This roller carries the upper run of a rubber track, whose inner face passes 55 mm above the roller's axis. Measured from the track's middle, two rows of guide horns run from 12.5 to 27 mm each side and hang 22 mm below that face; the track is 200 mm wide. The roller turns at about 150 rpm on two 6002 bearings (15 × 32 × 9 mm) on a fixed axle, held at one end only by a post whose face is 75 mm from the middle. Track weight and pull in reverse press on it with about 0.5 kN. It runs in grit and water, never gets greased, and we need 400 a year.

With 0.5 kN on a large roller, weight and rust matter more than strength. Turned from aluminium 6061-T6 bar, it weighs about 2.2 kg and needs no plating. The same shape in steel would be over 6 kg at the end of a one-sided axle, and would need plating.

Two 110 mm flanges carry the track, each 38 mm wide. Between them a waist 60 mm wide and 56 mm in diameter lets the horns through, with 3 mm at each side and 5 mm below. The flanks also keep the track from wandering off.

At 136 mm overall the roller stops 7 mm short of the post. A bearing sits in each end, as far apart as the length allows. The seats are bored to N7, 31.967 to 31.992 mm, and drawn at 31.98 mm; a 25 mm bore between them leaves a shoulder for each outer ring.

The outer rings turn with the roller, so loose ones would creep, and grit would wear the seats. That rules out cast nylon, though it would weigh only 0.9 kg. Nylon grows by about 0.25% for each 1% of water it takes up; at 2.5%, usual in damp air, a 32 mm seat opens by 0.2 mm, and even a press of 0.08 mm ends 0.12 mm loose. Aluminium takes up no water, but it grows more than steel when warm. The largest seat is 0.003 mm loose on the smallest ring, 31.989 mm, and at 50 °C another 0.011 mm. The outer rings therefore go in with retaining compound, which fills those 0.014 mm.

CAD program (CadQuery, mm):

```python
"""Top roller."""

import cadquery as cq

edge_break = 0.5
roller_bearing = (15, 32, 9, 20.4)
seat_fit = 0.02  # middle of N7, in aluminium
roller_r = 55
roller_half = 68
roller_waist = 28
roller_flange = 38

roller_seat = roller_bearing[1] - seat_fit
waist = roller_half - roller_flange  # the guide horns pass here

top_roller = (
    cq.Workplane("XY")
    .circle(roller_r)
    .extrude(roller_half, both=True)
    .faces(">Z")
    .workplane()
    .cboreHole(25, roller_seat, roller_bearing[2])
    .faces("<Z")
    .workplane()
    .hole(roller_seat, roller_bearing[2])
)

# the rims and seat mouths, then the ends of the bore
top_roller = top_roller.faces("<Z or >Z").edges().chamfer(edge_break)
top_roller = (
    top_roller.edges("%CIRCLE")
    .edges(cq.selectors.RadiusNthSelector(0))
    .chamfer(edge_break)
)

result = top_roller.cut(
    cq.Workplane("XY")
    .circle(roller_r)
    .circle(roller_waist)
    .extrude(waist, both=True)
)
```
